A sensor's 4 mm lead, with its 11 mm plug already fitted, has to pass through a hollow steel pivot beside a bare 25 mm shaft that turns at 2,300 rpm. From the outer face of the web that closes the pivot's inner end, the way is 360 mm long to a bearing's mounting plate, 12 mm thick, where the lead and its plug leave sideways by a 14 mm slot that runs from the plate's 74 mm bore to its edge; the lead enters through a 12 mm hole in the web, 28 mm from the shaft's axis, and the pivot is 71 mm wide inside at its narrowest. Heads of M8 cap screws stand on the same 28 mm circle, 40 degrees to either side of the hole, and a key must reach them along the pivot. One is needed for each machine, 20 a year.

If the lead sagged onto the shaft it would be cut through, so it needs a closed, rigid way. A straight length of round steel tube, 15 × 1.5 mm, gives that with one saw cut at each end. Its 12 mm bore matches the hole in the web and lets the 11 mm plug through, so the lead can be changed without soldering.

Centred on the hole, the tube stays 8 mm off the shaft and just touches the pivot's wall at its narrowest. About 5 mm remain to the neighbouring screw heads, so a key still reaches them. I cut it 342 mm long, which leaves 18 mm before the bearing's plate for the lead to turn. S355 can be welded to the web, and then no clip can shake loose beside the shaft.

CAD program (FreeCAD, mm):

```python
"""Lead tube."""

import FreeCAD as App
import Part
from FreeCAD import Vector

JOURNAL_X = 324
JOURNAL_WEB = 14
CONDUIT_W, CONDUIT_WALL, LEAD_TUBE_TO = 15, 1.5, 680  # keep the pickup's lead off the belt and the cross shaft

length = LEAD_TUBE_TO - JOURNAL_X - JOURNAL_WEB

outside = Part.makeCylinder(CONDUIT_W / 2, length)
bore = Part.makeCylinder(CONDUIT_W / 2 - CONDUIT_WALL, length)

result = outside.cut(bore)
Part.show(result)
```
